A supply cable of 10 to 35 mm² is clamped on this piece, which passes 125 A to a busbar.

Datum: the clamp screw's axis (y = 0) and the underside of this piece (z = 0). The cable comes from +y.

- A steel frame, 10.4 mm wide inside, surrounds it from y = -7.5 to 6. The frame's floor is at z = 0, with a 6 mm hole through it on the screw's axis, and at the rear a slot 3.2 mm high lets this piece out. It slides on from +y and must stop in that position.
- The screw presses the cable down with 1.9 kN.
- The busbar's edge is 3 mm wide and runs at 35° to the cable, rising toward -y. Its middle lies up to 4.4 mm to one side of the screw's axis, differently in each of the four places. The joint is 14 mm long and starts at y = -17.1, z = 1.1. In two of the four places the busbar lies against the upper face instead.
- Yearly need: 120,000.

The same piece must serve busbars on either face, so it is plain strip of even thickness with one bend. Copper ETP, 3 mm thick, passes the frame's 3.2 mm slot.

Under the cable it is 9.6 mm wide, 0.4 mm clear of the frame on each side. That is 28.8 mm², or 4.3 A/mm² at 125 A. Behind the frame it widens to 12 mm. The two shoulders are at y = -7.7, and they stop the frame as it slides on.

The clamping force squeezes the copper against the frame's floor, and the strip has to bridge only the 6 mm hole. Even with the whole 1.9 kN spread over that span, the moment is 1900 x 6 / 8 = 1425 N mm. On 9.6 x 3² / 6 = 14.4 mm³ that is 99 N/mm². Half-hard copper, which yields at about 180 N/mm², bears it; soft copper may not, so the strip is ordered half-hard.

One bend of 35 degrees, with an inner radius of one thickness, brings the tail parallel to the busbar. The tail is 14 mm long and gives a weld of 3 x 14 = 42 mm². It is wider than the bar's edge, so the bar needn't lie on its middle. A progressive die trims, bends and cuts it off, and it is tinned after welding. The weld is made by laser, from both sides, so that the copper under the screw stays half-hard.

The part in CadQuery (millimetres):

```python
"""Inlet land. The tongue on which the cable is clamped; its shoulders stop the steel frame (TUNNEL)."""

import math
import cadquery as cq

PLAY = 0.1
FLOOR = (4.5, 6)
BAR_T = 3
TILT = 35
RIDGE = (334.3, 74.2)
TIER_STEP = (28.5, -42)
SCREW_Y = -15.5
LAND_Z, LAND_W, LAND_TIP, TAIL_W, LAP = -39.5, 9.6, 6, 12, 14
TUNNEL_Y = (-7.5, LAND_TIP)
SIN, COS = math.sin(math.radians(TILT)), math.cos(math.radians(TILT))
INLET_Z = RIDGE[1] + (TIER_STEP[0] + SCREW_Y) * SIN + (TIER_STEP[1] + LAND_Z) * COS
LAND_BEND = (INLET_Z - FLOOR[1] - 2 * BAR_T * (1 - COS)) / SIN  # from the screw's axis to the bend; brings the tail to the busbar

# Strip bent in the yz plane, with an inner radius of BAR_T
strip = (
    cq.Workplane("YZ")
    .moveTo(LAND_TIP, 0)
    .lineTo(-LAND_BEND, 0)
    .tangentArcPoint((-2 * BAR_T * SIN, 2 * BAR_T * (1 - COS)))
    .line(-LAP * COS, LAP * SIN)
    .line(BAR_T * SIN, BAR_T * COS)
    .line(LAP * COS, -LAP * SIN)
    .tangentArcPoint((BAR_T * SIN, -BAR_T * (1 - COS)))
    .lineTo(LAND_TIP, BAR_T)
    .close()
    .extrude(TAIL_W / 2, both=True)
)

# The tongue is narrower than the tail, which leaves the shoulders
shoulder_y = TUNNEL_Y[0] - 2 * PLAY
side_x = (LAND_W + TAIL_W) / 4
side_y = (shoulder_y + LAND_TIP) / 2
sides = (
    cq.Workplane("XY")
    .pushPoints([(-side_x, side_y), (side_x, side_y)])
    .rect((TAIL_W - LAND_W) / 2, LAND_TIP - shoulder_y)
    .extrude(BAR_T)
)

result = strip.cut(sides)
```
